- Keeps an aluminium piston from touching its bore, and guides the inner end of the rod.
- Groove in the piston: 32 h8 at its floor and 4.1 mm wide, between lands 34.5 mm across. Datum: the groove's front wall.
- Bore: 35 H8, hard anodised and polished.
- Side load: about 20 N, when the rod is out level with a 1 kg tool.
- Motion: 50 mm strokes at up to 500 mm/s, two million of them, greased for life.
- It has to pass over the lands by hand and then stay in the groove.
- -10 to 80 °C; it must not jam in the bore when hot.
- 300 a year.

The load is light: 20 N on 34.9 x 3.8 mm is 0.15 MPa. What matters is low friction and no jamming, so the band is acetal, turned as a ring and then slit.

It is 32 mm inside and 34.9 mm outside. That leaves 0.1 mm of play in the bore, while the band stands 0.2 mm above the lands, so it touches first. The 3.8 mm width has 0.3 mm of freedom in the groove.

The slit is 2 mm wide and does two jobs. It lets the ring spring open over the 34.5 mm lands, and it takes up growth. From 20 to 80 °C the ring lengthens by about 0.00011 x 60 x π x 33.5 = 0.7 mm, which closes the gap only in part. One outer edge is chamfered by 0.4 mm.

CAD program (build123d, mm):

```python
"""Wear band."""

from build123d import *

BORE = 35
EDGE_BREAK = 0.4
BAND_GROOVE_D = 32
BAND_W, BAND_PLAY, BAND_GAP = 3.8, 0.1, 2


def rims(part, axis, place, d):
    """The circular edges of diameter d at that place along the axis."""
    circles = part.edges().filter_by(GeomType.CIRCLE)
    return circles.filter_by(lambda e: abs(2 * e.radius - d) < 1e-3 and abs(e.arc_center.dot(axis.direction) - place) < 1e-3)


with BuildPart() as band:
    with BuildSketch():
        Circle((BORE - BAND_PLAY) / 2)
        Circle(BAND_GROOVE_D / 2, mode=Mode.SUBTRACT)
    extrude(amount=BAND_W)
    chamfer(rims(band, Axis.Z, BAND_W, BORE - BAND_PLAY), EDGE_BREAK)

    # The slit lets it open over the piston and grow when warm
    Box(BORE, BAND_GAP, BAND_W, align=(Align.MIN, Align.CENTER, Align.MIN), mode=Mode.SUBTRACT)

result = band.part
```
